The clear hood of a bench instrument is lifted by hand, many times a day, often with wet gloves. Design the piece that the hand takes hold of.

It sits level on two round posts, 12 mm across and 210 mm apart, whose flat ends stand 29.5 mm in front of the hood's face. An M5 screw comes through the middle of each post and sticks out 4.9 mm beyond its end. Lifting takes only some 10 N, but allow for a 200 N pull at mid-span from somebody who tugs at a jammed hood. Alcohol and stains get on it and are wiped off. It must not turn on its posts. 200 a year.

I use a round stainless 304 bar, 15.875 mm across and 240 mm long. It fills the hand, wipes clean and needs no coat that alcohol could lift. At 200 N in the middle of the 210 mm span the bending moment is 10.5 N m, which gives 27 MPa, so grip decides the diameter and not strength.

A round bar on flat post ends would rock. I mill a flat at each post, 4.5 mm from the bar's axis. At that depth the flat is 13.1 mm wide, and I make it 13 mm long, so the 12 mm post seats fully and the bar can't turn. About 26 mm stays free behind the bar for fingers.

Each flat has a blind M5 thread, 8 mm deep, for the 4.9 mm of screw. The drill's point stops about 1.6 mm short of the front, which stays unbroken. The ends have 2 mm chamfers for the hand, and a shallow groove runs round the bar 6 mm from each end.

The part in FreeCAD (millimetres):

```python
"""Handle."""

import math
import FreeCAD as App
import Part
from FreeCAD import Vector

REAR = Vector(0, 1, 0)
HANDLE_D = 15.875
HANDLE_LENGTH = 240
HANDLE_SPAN = 210
HANDLE_POST_D = 12
HANDLE_SEAT = 4.5
HANDLE_CAP = 6

PITCH = {2.9: 1.3, 3: 0.5, 4: 0.7, 5: 0.8, 6: 1, 10: 1.5}
POINT = math.tan(math.radians(31))  # of a 118 degree drill


def block(xs, ys, zs):
    return Part.makeBox(xs[1] - xs[0], ys[1] - ys[0], zs[1] - zs[0], Vector(xs[0], ys[0], zs[0]))


def about(middle, size):
    return middle - size / 2, middle + size / 2


def tapped(shape, point, way, d, depth, run_out=3):
    """Threads to that depth, with the tap drill some pitches further."""
    core = round(d - PITCH[d], 1) / 2
    end = depth + run_out * PITCH[d]
    down = way * -1
    shape = shape.cut(Part.makeCylinder(d / 2, depth, point, down))
    shape = shape.cut(Part.makeCylinder(core, end, point, down))
    return shape.cut(Part.makeCone(core, 0, POINT * core, point + down * end, down))


r, seat = HANDLE_D / 2, HANDLE_SEAT

# along z; its posts seat on the two flats toward +y
handle = Part.makeCylinder(r, HANDLE_LENGTH, Vector(0, 0, -HANDLE_LENGTH / 2))
handle = handle.makeChamfer(2, [e for e in handle.Edges if isinstance(e.Curve, Part.Circle)])

for z in (-HANDLE_LENGTH / 2 + HANDLE_CAP, HANDLE_LENGTH / 2 - HANDLE_CAP - 0.6):
    base = Vector(0, 0, z)
    groove = Part.makeCylinder(r + 1, 0.6, base).cut(Part.makeCylinder(r - 0.4, 0.6, base))
    handle = handle.cut(groove)

for z in about(0, HANDLE_SPAN):
    handle = handle.cut(block((-r - 1, r + 1), (seat, r + 1), about(z, HANDLE_POST_D + 1)))
    handle = tapped(handle, Vector(0, seat, z), REAR, 5, 8, run_out=2)

result = handle.removeSplitter()
Part.show(result)
```
